We need a part that carries 2U equipment 101.6 mm away from a 19 inch rack post. Take the post's hole line at 2U mid-height as datum.

- **Post:** two 10-32 screws at ±38.1 mm, with 9.5 mm heads. Stay within 7.5 mm inboard of the line. For the first 50 mm, stay within 10 mm outboard.
- **Equipment:** a parallel face with 9.5 mm squares for cage nuts on the same line, at ±6.35, ±22.225 and ±38.1 mm. Panels may also sit on its post side, reaching 8.75 mm outboard.
- **Adjustment:** 4 mm inward on wide racks.
- **Access:** a 6 mm screwdriver from the equipment side, along the screws.
- **Neighbours:** the same part repeats every 88.9 mm up the post.
- **Load:** 145 N downward at the far face.

It is used indoors and handled bare-handed, on left and right posts. We make 10,000 a year.

The two hole lines must agree, but the joining plate has to be inboard at the post and outboard of a panel's edge at the far face. A Z with its web slanted 12.1 degrees does both. It is symmetric about mid-height, so one piece fits either post.

I use 1.5 mm S235 steel. The web stands on edge under the load, and is still 66 mm deep between its notches: 145 × 82 / 1,090 = 11 MPa in bending. Sideways it is weak.

The notches, 48 × 11 mm, let the screwdriver through where the web crosses the screw axes. Slots 9.5 mm long give the inward adjustment, and their heel ends locate the bracket on the screws.

Squares are cut at 9.7 mm to allow for powder coat. At a height of 87.96 mm, only 1.03 mm remains beyond the end squares. That is too narrow to punch safely in this sheet, so the blank is laser-cut, then bent twice, tumbled and coated.

The part in CadQuery (millimetres):

```python
"""Bracket: x runs along the post, y away from it, z inboard.

The origin is on the post's hole line at 2U mid-height, in the middle of the rack flange's sheet.
"""

import math
import cadquery as cq

THICK = 1.5  # 16 gauge; 1.64 once coated, so it takes cage nuts of grip 0.8 to 2.0
BEND_R = 1.2
COAT = 0.07  # powder, on each face
UNIT = 44.45
UNIT_GAP = 0.8  # between neighbours in the rack
HOLE_PITCH = 15.875  # between the three holes of a unit
SQUARE = 9.7  # leaves 9.5 for a cage nut, once coated
SQUARE_R = 0.3
SQUARES = [unit * UNIT / 2 + hole * HOLE_PITCH for unit in (-1, 1) for hole in (-1, 0, 1)]
HEIGHT = 2 * UNIT - UNIT_GAP - 2 * COAT  # EIA-310 2U panel: 88.1 once coated
OFFSET = 101.6  # 4 in, over both flanges
SPAN = OFFSET - THICK  # between their middles
CORNER_R = 3
RACK_HEEL = 7
RACK_TIP = 9  # from the screws to the free edge
SLOT_LENGTH = 9.5
SLOT_WIDTH = 6.5
SLOT_END = 2.6  # from the screws to the heel end; for 10-32 or M5 pan heads
SLOT_MIDDLE = SLOT_END - SLOT_LENGTH / 2
SLOTS = [SQUARES[0], SQUARES[-1]]  # the outer holes of 2U, 76.2 apart
EQUIPMENT_HEEL = 14.5  # from the squares to the web
EQUIPMENT_TIP = 6.5  # from the squares to the free edge
TIP_R = 0.5
SLANT = math.atan2(RACK_HEEL + EQUIPMENT_HEEL, SPAN)
WEB_PLANE = cq.Plane(
    origin=(0, 0, RACK_HEEL), xDir=(1, 0, 0), normal=(0, math.sin(SLANT), math.cos(SLANT))
)
NOTCH_START = 16
NOTCH_LENGTH = 48
NOTCH_DEPTH = 11

# Z section, with sharp bends a half thickness to each side of the middle of the sheet
half = THICK / 2
mitre = half * math.tan(math.pi / 4 + SLANT / 2)
bracket = (
    cq.Workplane("YZ", origin=(-HEIGHT / 2, 0, 0))
    .polyline([
        (-half, -RACK_TIP),
        (-half, RACK_HEEL + mitre),
        (SPAN - half, -EQUIPMENT_HEEL + mitre),
        (SPAN - half, EQUIPMENT_TIP),
        (SPAN + half, EQUIPMENT_TIP),
        (SPAN + half, -EQUIPMENT_HEEL - mitre),
        (half, RACK_HEEL - mitre),
        (half, -RACK_TIP),
    ])
    .close()
    .extrude(HEIGHT)
)

# Bends, outside and inside
inner_bends = cq.selectors.NearestToPointSelector(
    (0, half, RACK_HEEL - mitre)
) + cq.selectors.NearestToPointSelector((0, SPAN - half, -EQUIPMENT_HEEL + mitre))
bracket = (
    bracket.edges(">Z or <Z").fillet(BEND_R + THICK)
    .edges("|X").edges(inner_bends).fillet(BEND_R)
)

# A notch in each free edge of the web
notches = (
    cq.Workplane(WEB_PLANE)
    .center(0, NOTCH_START + NOTCH_LENGTH / 2)
    .rarray(HEIGHT, 1, 2, 1)
    .box(2 * NOTCH_DEPTH, NOTCH_LENGTH, 2 * THICK)
)
bracket = (
    bracket.cut(notches)
    .edges(cq.selectors.ParallelDirSelector(WEB_PLANE.zDir))
    .fillet(CORNER_R)
)

# Corners of the flanges
bracket = (
    bracket.edges("|Y").edges("<Y").fillet(CORNER_R)
    .edges("|Y").edges(">Y").fillet(TIP_R)
)

# Slots for the screws into the post
slots = (
    cq.Workplane("XZ", origin=(0, THICK, 0))
    .pushPoints([(x, SLOT_MIDDLE) for x in SLOTS])
    .slot2D(SLOT_LENGTH, SLOT_WIDTH, 90)
    .extrude(2 * THICK)
)

# Cage nut holes, three to a unit
squares = (
    cq.Workplane("XZ", origin=(0, SPAN + THICK, 0))
    .pushPoints([(x, 0) for x in SQUARES])
    .rect(SQUARE, SQUARE)
    .extrude(2 * THICK)
    .edges("|Y")
    .fillet(SQUARE_R)
)

result = bracket.cut(slots).cut(squares)
```
